A racing quadcopter's camera hangs between two upright posts, with one mount on each side. Datum: post axis at mid-height, x outboard, y to the tail.

- Post: 5 mm round, 25 mm long between two flat faces. The mount slides on from the end and must not travel or turn by itself.
- Camera: about 6 g. Its flat side lies at x = −5.75, with an M2 thread at y = 9.2, mid-height.
- The pilot tilts the camera by hand between 15° and 50°. It must hold its angle in flight and be shielded from motor vibration.
- A 127 mm propeller turns about an axis 70 mm from the post, 39.5° forward of outboard. It needs 3 mm of air.
- The same piece must serve left and right.
- The shop moulds plastics; its printers run rigid ones only.
- 2,000 a year.

Damping, grip on the post and friction at the pivot all call for a soft material, so the mount is TPU. The printers cannot run it, so it is moulded. The shape is symmetrical about mid-height: turned over, it fits the other post, and one mould does for both.

Two rings, each 4.5 mm high, sit at the ends of the 25 mm height, so the flat faces there keep the mount from sliding. Their 4.8 mm bores stretch over the 5 mm post and grip it.

A 2 mm web lies flat against the camera's side, with a 2.2 mm hole for the M2 screw. Tightening the screw squeezes the soft web, and that friction holds the tilt.

The rings are 8.6 mm across, which is too much beside the propeller. They are cut back there to 3.4 mm from the axis, leaving a 1 mm wall. Stretched on the post that becomes 3.5 mm, and 70 − 63.5 − 3.5 = 3 mm stays free.

The part in build123d (millimetres):

```python
"""Camera mount. Two rings round the standoff and a web to the camera; turned over for the left side."""

from math import cos, radians, sin
from build123d import *

STANDOFF_D = 5
STANDOFF_L = 25
FRONT_POST = (15.25, -35)
FRONT_ANGLE = -39.5
OUTER_HOLE = 70
CAMERA_W = 19
CAMERA_Y = -25.8
MOUNT_RING_D, MOUNT_RING_H, MOUNT_WEB_T, MOUNT_BOSS_R, MOUNT_HOLE_D = 8.6, 4.5, 2, 4.2, 2.2
PROP_D, PROP_ROOM, MOUNT_BLEND = 127, 3, 2  # the rings are eased where a 5 inch propeller passes
MOUNT_GRIP = 0.2


def polar(r, angle, origin=(0, 0)):
    return origin[0] + r * cos(radians(angle)), origin[1] + r * sin(radians(angle))


def mirrored_y(half):
    """Completes an outline that starts and ends on y = 0."""
    return [c for c in half if c[1]] + [(x, -y, r) for x, y, r in reversed(half) if y]


def outline(corners, plane=Plane.XY):
    """A face from corners (x, y, radius)."""
    with BuildSketch(plane) as sketch:
        with BuildLine():
            Polyline([c[:2] for c in corners], close=True)
        make_face()
        for x, y, *radius in corners:
            if any(radius):
                fillet(sketch.vertices().sort_by_distance((x, y, 0))[0], radius[0])
    return sketch.sketch


half, inner, pivot, ring_r = STANDOFF_L / 2, CAMERA_W / 2 - FRONT_POST[0], CAMERA_Y - FRONT_POST[1], MOUNT_RING_D / 2
neck = half - MOUNT_RING_H
web = mirrored_y([(4, 0, 0), (4, 3, 2), (0, neck, 0), (0, half, 0), (ring_r, half, 0), (pivot + MOUNT_BOSS_R, 2.5, 4), (pivot + MOUNT_BOSS_R, 0, 0)])
with BuildPart() as mount:
    with BuildSketch(Plane.XY.offset(neck), Plane.XY.offset(-half)) as rings:
        with Locations(Rot(0, 0, 90)):
            Circle(ring_r)
        with Locations(polar(OUTER_HOLE, FRONT_ANGLE)):
            Circle((PROP_D + MOUNT_GRIP) / 2 + PROP_ROOM, mode=Mode.SUBTRACT)
        fillet(rings.vertices().sort_by(Axis.Y)[:2], MOUNT_BLEND)
        Polygon((inner, -2.2), (*polar(ring_r, 225),), (0, 0), (0, ring_r), (inner, ring_r), align=None)
    extrude(amount=MOUNT_RING_H)
    extrude(outline(web, Plane.YZ.offset(inner)), MOUNT_WEB_T, dir=(1, 0, 0))
    Hole((STANDOFF_D - MOUNT_GRIP) / 2)
    with Locations(Plane.YZ.offset(inner)), Locations((pivot, 0)):
        Hole(MOUNT_HOLE_D / 2)

result = mount.part
```
